This shaft carries a servo motor's rotor. Stations are in mm behind the flange face.

- Output end: 24 h6, from -45, key 8 x 7 x 32, M8 thread in the end.
- Seal lip for 25 mm, at 0 to 5.
- Front bearing 25 x 15 wide, from 8.
- Rotor core with end plates: bore 28, from 28.5 to 96.5, pushed on from the rear. Its tab is 3.95 wide and reaches in to radius 12.9.
- Brake hub: bore 22, from 111 to 121.
- Rear bearing 17 x 12 wide, from 149.5, held both ways on the shaft.
- Sensor magnet's holder: bore 10, 5.7 deep, seated on the shaft's end at 170.5, with an M3 screw.
- Loads at the output end: 686 N sideways, 196 N axial, 19.1 N m; up to 6,000 rpm.
- 10,000 a year.

Everything but the key, the front bearing and the seal goes on from the rear, so the diameters fall that way from a 31 mm collar: 28, 25, 22, 17 and 10 mm. The collar is the stop for both the front bearing and the core.

At the inner end of the output keyway I count only the 20 mm circle that remains. There 686 N × 36 mm gives 31 MPa of bending, and 19.1 N m adds 12 MPa of torsion. The worst section is the relief groove at the collar, 24.4 mm across, because bending grows up to the front bearing: 686 N × 60.5 mm is 41.5 N m, or 29 MPa in the groove. It reverses with every turn, and the groove's sharp corners can treble it to 87 MPa. C45 stands some 250 MPa in rotating bending, so it carries that easily, and its surface can be hardened where the seal runs.

I turn it from both ends on 60 degree centres, which stay for grinding the seats. Grooves 1.6 mm wide and 0.3 mm deep let the wheel run out at the shoulders. The output end steps from 24 to 25 mm before the seal, so seal and bearing slide over it freely. The core's 4 mm keyway runs out to the rear, where the neck lies below its floor. A circlip groove closes the rear bearing's seat.

CAD program (build123d, mm):

```python
"""Shaft. z = 0 in the plane of the flange face. The core's seat is knurled."""

from math import radians, tan
from build123d import *

TAP_DRILL = {2: 1.6, 2.5: 2.05, 3: 2.5, 4: 3.3, 8: 6.8}
DRILL_POINT = 140
HOUSING_L = 119
SHIELD_Z = HOUSING_L
FRONT_BEARING, FRONT_BEARING_Z = (25, 52, 15, 33.6), 8  # 6205: bore, outside, width, inner ring
STACK_L = 64
STACK_Z = 30.5
STACK_END_Z = STACK_Z + STACK_L
CORE_BORE = 28
CORE_KEYWAY = (4, 12.7)
END_PLATE_T = 2
SHAFT_D, SHAFT_OUT, SHAFT_STEP_Z, RELIEF = 23.99, 45, -6.9, (1.6, 0.3)  # shaft end 24 h6
KEY = (8, 7, 32)
KEYWAY_L = 36
KEYWAY_DEPTH = 4
COLLAR_D, NECK_D, JOURNAL_FIT = 31, 25, 0.006  # bearing seats k5
SHAFT_END_HOLE, STUB_HOLE = (8, 16, 20), (3, 7.5, 9)
REAR_BEARING = (17, 40, 12, 24.4)
REAR_SEAT = 30.5
SHAFT_CLIP = (16.2, 1.0, 1.1)
REAR_BEARING_Z = SHIELD_Z + REAR_SEAT
HUB_BORE = 22
HUB_L = 10
HUB_Z = 111
HUB_FIT = 0.04
STUB_D, STUB_Z, STUB_L = 10, 164.5, 6
CUT = Mode.SUBTRACT


def top_plane(y, z):
    """Level at height y, its origin at station z; its own y points to the front."""
    return Plane((0, y, z), x_dir=(1, 0, 0), z_dir=(0, 1, 0))


def outline(points):
    """A face through (x, y) or (x, y, corner radius)."""
    face = Face(Wire.make_polygon([p[:2] for p in points]))
    if face.normal_at().Z < 0:
        face = Face(Wire.make_polygon([p[:2] for p in points[::-1]]))
    for radius in {p[2] for p in points if len(p) == 3}:
        places = [Vector(p[:2]) for p in points if p[2:] == (radius,)]
        face = face.fillet_2d(radius, [v for v in face.vertices() if any((v.center() - p).length < 1e-6 for p in places)])
    return face


def half_section(points):
    """The same through (r, z), to be revolved about Z."""
    return Plane.XZ * outline(points)


def ring_section(r0, r1, z0, z1):
    return half_section([(r0, z0), (r1, z0), (r1, z1), (r0, z1)])


def tapped(size, thread, depth):
    """A blind tapped hole, from z = 0 down."""
    core = TAP_DRILL[size] / 2
    point = core / tan(radians(DRILL_POINT / 2))
    section = [(0, 0), (size / 2, 0), (size / 2, -thread), (core, -thread), (core, -depth), (0, -depth - point)]
    return Solid.revolve(half_section(section), 360, Axis.Z)


def turned_over(z):
    """A place at z from which Z points the other way."""
    return Location((0, 0, z), (180, 0, 0))


FRONT_JOURNAL_R, REAR_JOURNAL_R, HUB_SEAT_R = (FRONT_BEARING[0] + JOURNAL_FIT) / 2, (REAR_BEARING[0] + JOURNAL_FIT) / 2, (HUB_BORE + HUB_FIT) / 2
COLLAR_Z = (FRONT_BEARING_Z + FRONT_BEARING[2], STACK_Z - END_PLATE_T)
SHAFT_CLIP_Z = REAR_BEARING_Z + REAR_BEARING[2] + SHAFT_CLIP[1] + 0.06  # the groove's rear wall
SHAFT_FRONT = [(SHAFT_D / 2 - 1, -SHAFT_OUT), (SHAFT_D / 2, 1 - SHAFT_OUT), (SHAFT_D / 2, SHAFT_STEP_Z), (FRONT_JOURNAL_R, SHAFT_STEP_Z + 1),
               (FRONT_JOURNAL_R, COLLAR_Z[0]), (COLLAR_D / 2 - 0.3, COLLAR_Z[0]), (COLLAR_D / 2, COLLAR_Z[0] + 0.3), (COLLAR_D / 2, COLLAR_Z[1])]
SHAFT_REAR = [(STUB_D / 2 - 0.51, STUB_Z + STUB_L), (STUB_D / 2 - 0.01, STUB_Z + STUB_L - 0.5), (STUB_D / 2 - 0.01, STUB_Z), (REAR_JOURNAL_R - 0.4, STUB_Z),
              (REAR_JOURNAL_R, STUB_Z - 0.6), (REAR_JOURNAL_R, REAR_BEARING_Z), (HUB_SEAT_R - 0.3, REAR_BEARING_Z), (HUB_SEAT_R - 0.3, HUB_Z + HUB_L + 1),
              (HUB_SEAT_R, HUB_Z + HUB_L), (HUB_SEAT_R, HUB_Z), (NECK_D / 2, HUB_Z), (NECK_D / 2, STACK_END_Z + END_PLATE_T + 3),
              (CORE_BORE / 2, STACK_END_Z + END_PLATE_T + 0.5), (CORE_BORE / 2, COLLAR_Z[1]), (COLLAR_D / 2, COLLAR_Z[1])]
SHAFT_FRONT_GROOVES = [(SHAFT_D / 2 - RELIEF[1], SHAFT_STEP_Z - RELIEF[0], SHAFT_STEP_Z), (FRONT_JOURNAL_R - RELIEF[1], COLLAR_Z[0] - RELIEF[0], COLLAR_Z[0])]
SHAFT_REAR_GROOVES = [(SHAFT_CLIP[0] / 2, SHAFT_CLIP_Z - SHAFT_CLIP[2], SHAFT_CLIP_Z), (REAR_JOURNAL_R - RELIEF[1], REAR_BEARING_Z, REAR_BEARING_Z + RELIEF[0]),
                      (HUB_SEAT_R - RELIEF[1], HUB_Z, HUB_Z + RELIEF[0])]
KEYWAY_Y, KEYWAY_W = SHAFT_D / 2 - KEYWAY_DEPTH, KEY[0] - 0.03  # P9
CORE_KEYWAY_Z = STACK_Z + 0.1  # the middle of its round end
CENTRE_R = {8: 4.4, 3: 2.2}  # mouths of the 60 degree centres

with BuildPart() as shaft:
    revolve(half_section([(0, -SHAFT_OUT), *SHAFT_FRONT, *SHAFT_REAR[-2::-1], (0, STUB_Z + STUB_L)]), Axis.Z)
    for root, z0, z1 in SHAFT_FRONT_GROOVES + SHAFT_REAR_GROOVES:
        revolve(ring_section(root, COLLAR_D, z0, z1), Axis.Z, mode=CUT)
    with BuildSketch(top_plane(KEYWAY_Y, -SHAFT_OUT)):
        SlotOverall(2 * KEYWAY_L, KEYWAY_W, rotation=90)
    extrude(amount=KEY[1], mode=CUT)
    with BuildSketch(top_plane(CORE_KEYWAY[1], HUB_Z)):  # open to the rear, where the neck lies under its floor
        SlotCenterToCenter(2 * (HUB_Z - CORE_KEYWAY_Z), CORE_KEYWAY[0], rotation=90)
    extrude(amount=CORE_BORE / 2 - CORE_KEYWAY[1], mode=CUT)
    for end, hole in ((turned_over(-SHAFT_OUT), SHAFT_END_HOLE), (Pos(0, 0, STUB_Z + STUB_L), STUB_HOLE)):
        mouth = CENTRE_R[hole[0]]
        with Locations(end):
            add(tapped(*hole), mode=CUT)
            Cone(0, mouth, mouth / tan(radians(30)), align=(Align.CENTER, Align.CENTER, Align.MAX), mode=CUT)

result = shaft.part
```
